A spray boom's bracket is a flat 4 mm aluminium plate that lies against two 20 mm legs of a drone, touching each leg's side 10 mm from its axis. This part holds the plate to one leg. The plate has M4 threads 19 mm to each side of the leg's axis. The boom's weight twists the bracket with up to 2 N m in a full-thrust climb, shared by the two legs. The leg is thin-walled and may not be drilled, and its surface should not be scored. Mist and mud are everywhere, and 4,000 pieces a year are needed.

With no hole allowed in the leg, I pull it against the plate with a saddle and let friction hold it. PA6-GF30 is stiff enough for that and softer than the tube. The shape comes out of a simple mould that opens towards the plate.

The arch is 3 mm thick and follows the 20 mm tube over its far half, then runs straight down both sides to two feet. The feet end 0.3 mm short of the plate, so the screws load the tube before the feet touch. They are 3.5 mm thick, and an M4 × 8 screw then reaches through foot and gap and fills the plate's thread.

I make the saddle 30 mm long. Its share of the twist is 1 N m; over a working length of about 20 mm that is 50 N at each end, little for the tube's wall.

The model, in FreeCAD:

```python
"""Leg saddle."""

import math
import FreeCAD as App
import Part
from FreeCAD import Vector

CLEARANCE = {3: 3.4, 4: 4.5, 5: 5.5}
LEG_D = 20
CLAMP_GAP = 0.3
SADDLE_L, SADDLE_SCREW_Y, CLAMP_WALL = 30, 19, 3


def tan(angle):
    return math.tan(math.radians(angle))


BOTH = (-1, 1)


def oblong(x, y, z, corner):
    """A rounded rectangle about the z axis, reaching x and y each way."""
    cx, cy = x - corner, y - corner
    up = Vector(0, 0, 1)
    return Part.Wire([
        Part.makeLine(Vector(-cx, -y, z), Vector(cx, -y, z)),
        Part.makeCircle(corner, Vector(cx, -cy, z), up, 270, 360),
        Part.makeLine(Vector(x, -cy, z), Vector(x, cy, z)),
        Part.makeCircle(corner, Vector(cx, cy, z), up, 0, 90),
        Part.makeLine(Vector(cx, y, z), Vector(-cx, y, z)),
        Part.makeCircle(corner, Vector(-cx, cy, z), up, 90, 180),
        Part.makeLine(Vector(-x, cy, z), Vector(-x, -cy, z)),
        Part.makeCircle(corner, Vector(-cx, -cy, z), up, 180, 270),
    ])


d = LEG_D
length = SADDLE_L
face = CLAMP_GAP - LEG_D / 2
screw_y = SADDLE_SCREW_Y
hole = CLEARANCE[4]

reach = screw_y + 1.5 * hole
top = face + CLAMP_WALL + 0.5
inner = d / 2
outer = d / 2 + CLAMP_WALL


def point(y, z):
    return Vector(-length, y, z)


# Section across the leg: an arch on splayed sides, with a flange at each foot
right = [
    point(outer, 0),
    point(outer - top * tan(2), top),
    point(reach + 1, top),
    point(reach + 1, face),
    point(inner - face * tan(2), face),
    point(inner, 0),
]
left = [Vector(p.x, -p.y, p.z) for p in reversed(right)]
section = Part.Wire(
    Part.makePolygon(right).Edges
    + [Part.Arc(point(inner, 0), point(0, inner), point(-inner, 0)).toShape()]
    + Part.makePolygon(left).Edges
    + [Part.Arc(point(-outer, 0), point(0, outer), point(outer, 0)).toShape()]
)
clamp = Part.Face(section).extrude(Vector(2 * length, 0, 0))

# Drafted outline with rounded corners
inset = (d - face) * tan(1)
block = Part.makeLoft([
    oblong(length / 2, reach, face, 5),
    oblong(length / 2 - inset, reach - inset, d, 5 - inset),
], True, True)
clamp = clamp.common(block)

# Screw holes
clamp = clamp.cut([
    Part.makeCylinder(hole / 2, 2 * CLAMP_WALL + 1, Vector(0, s * screw_y, face - 1))
    for s in BOTH
])

result = clamp.removeSplitter()
Part.show(result)
```
